At the front of a slope mower a hoop of 22 mm round tube lies level ahead of the hood. Fill it, so that stones thrown up from the ground don't get through, while dust and fine clippings don't pile up on it.

Take the inner edge of the hoop's bow as the datum, measuring to the rear. The hoop's legs are 769 mm apart inside, and its inner corners have a 54 mm radius. The hood's front face is at 173 mm at the 70 mm cut. At the lowest cut, 20 mm, the hoop hangs 50 mm lower and 34 mm farther forward, so the face is at 207 mm. From 187 mm back a 5 mm tab is welded inside each leg, which leaves 759 mm between them. The hood's lower edge is 48 mm above the hoop's middle at the 70 mm cut, and 18 mm above it when the hoop is raised with the cutter. The hoop can be welded to. Branches and the odd boot press on the filling. Supply 200 a year.

A perforated sheet stops stones and lets dust fall through. It is S235, 3 mm thick, and fits the hoop's inside: 769 mm wide, with 54 mm corners at the front. It runs 218 mm back, so even at the lowest cut it ends 11 mm behind the hood's front face, and being flat it stays below the hood when raised. Behind 184 mm it is only 757 mm wide, to pass between the tabs.

The holes are 6 mm, in staggered rows 10 mm apart with an 11 mm pitch, which opens about a quarter of the field. There are some 1,340 of them. A turret punch makes each in one stroke with one round tool, while a laser would have to pierce and trace every one. The corners are nibbled on the same machine.

No hole cuts the edge. At the bow and the sides 7 mm or more stays solid and at the rear 13 mm, for the welds and for stiffness.

A sheet that ends ahead of the tabs, 184 mm back, is too short: it reaches behind the hood's front face at the 70 mm cut, but at the lowest cut it ends 23 mm ahead of it, and stones can fly up through that slot.

A thin sheet with a free rear edge is also too weak for a boot. A man's 800 N, 90 mm back from the bow and spread over some 280 mm of width, gives 800 × 90 / 280 = 257 N mm per mm, or 257 / (1.5² / 6) = 690 MPa in 1.5 mm even without holes, while DC01 yields at 280 MPa or less. So a flat bar 30 x 5 of S235 stands on edge under the sheet's rear edge, welded to it and to both tabs; with the whole 800 N at its middle it bears 800 × 757 / 4 / 750 = 202 MPa, below its yield of 235.

The bar alone doesn't save the sheet. Midway between bow and bar the same boot gives 800 × 218 / 4 / 280 = 156 N mm per mm, or 416 MPa in 1.5 mm even without holes. So the sheet is also 3 mm thick and of S235: with 5 mm of every 11 left between the holes it then bears 156 / (3² / 6) × 11 / 5 = 229 MPa, just below 235.

CAD program (FreeCAD, mm):

```python
"""Guard screen. x runs to the rear, and the inner edge of the hoop's bow is at x = -657; z = 0 is the sheet's underside."""

import math
import FreeCAD as App
import Part
from FreeCAD import Vector

UP = Vector(0, 0, 1)
GUARD_T = 3  # S235, for a boot
TAB_T = 5
LUG_T = 6
WASHER = {6: (6.4, 12, 1.6), 8: (8.4, 16, 1.6), 10: (10.5, 20, 2), 12: (13, 24, 2.5)}
RAIL_D = 22
RAIL_R = 65
GUARD_X = -668
GUARD_SCREEN_X = -439
GUARD_STEP_X = -473  # behind it the sheet passes between the hoop's tabs
GUARD_BAR = (5, 30)  # flat bar of S235, on edge under the rear edge and welded to it and to the tabs
GUARD_HOLE = 6
GUARD_PITCH = 11
CRANK_Y = 386
FLOAT = 4.5
TRAY_Y = CRANK_Y - FLOAT - WASHER[10][2] - LUG_T
GUARD_Y = TRAY_Y + LUG_T + TAB_T + RAIL_D / 2


def staggered(x0, x1, y0, y1, pitch):
    """Hole centres of a 60 degree perforation within a field; its rows run along y."""
    step = round(pitch * math.sin(math.radians(60)))
    rows, half = int((x1 - x0) // step) + 1, int((y1 - y0) // pitch)
    return [((x0 + x1) / 2 + (i - (rows - 1) / 2) * step, (y0 + y1) / 2 + j * pitch / 2) for i in range(rows) for j in range(-half, half + 1) if (i + j) % 2 == 0]


def perforated(outline, centres, d):
    circles = [Part.Wire([Part.makeCircle(d / 2, Vector(cx, cy, 0))]) for cx, cy in centres]
    return Part.makeFace([outline] + circles, "Part::FaceMakerBullseye")


x, y, r = GUARD_X + RAIL_D / 2, GUARD_Y - RAIL_D / 2, RAIL_R - RAIL_D / 2
inside = lambda p: math.hypot(max(x + r - p[0], 0), max(abs(p[1]) - y + r, 0)) < r - GUARD_HOLE - 1
rear_y, (bar_t, bar_h) = y - TAB_T - 1, GUARD_BAR
holes = [p for p in staggered(x + 7, GUARD_SCREEN_X - bar_t - 7, 8 - rear_y, rear_y - 8, GUARD_PITCH) if inside(p)]

k = r * (1 - math.sqrt(0.5))  # from a rounded corner's sides to the middle of its arc
sides = Part.makePolygon([Vector(*p) for p in [
    (x + r, -y), (GUARD_STEP_X, -y), (GUARD_STEP_X, -rear_y), (GUARD_SCREEN_X, -rear_y),
    (GUARD_SCREEN_X, rear_y), (GUARD_STEP_X, rear_y), (GUARD_STEP_X, y), (x + r, y)]])
outline = Part.Wire(sides.Edges + [
    Part.Arc(Vector(x + r, y), Vector(x + k, y - k), Vector(x, y - r)).toShape(),
    Part.LineSegment(Vector(x, y - r), Vector(x, r - y)).toShape(),
    Part.Arc(Vector(x, r - y), Vector(x + k, k - y), Vector(x + r, -y)).toShape(),
])

sheet = perforated(outline, holes, GUARD_HOLE).extrude(UP * GUARD_T)
bar = Part.makeBox(bar_t, 2 * rear_y, bar_h, Vector(GUARD_SCREEN_X - bar_t, -rear_y, -bar_h))

result = sheet.fuse(bar).removeSplitter()
Part.show(result)
```
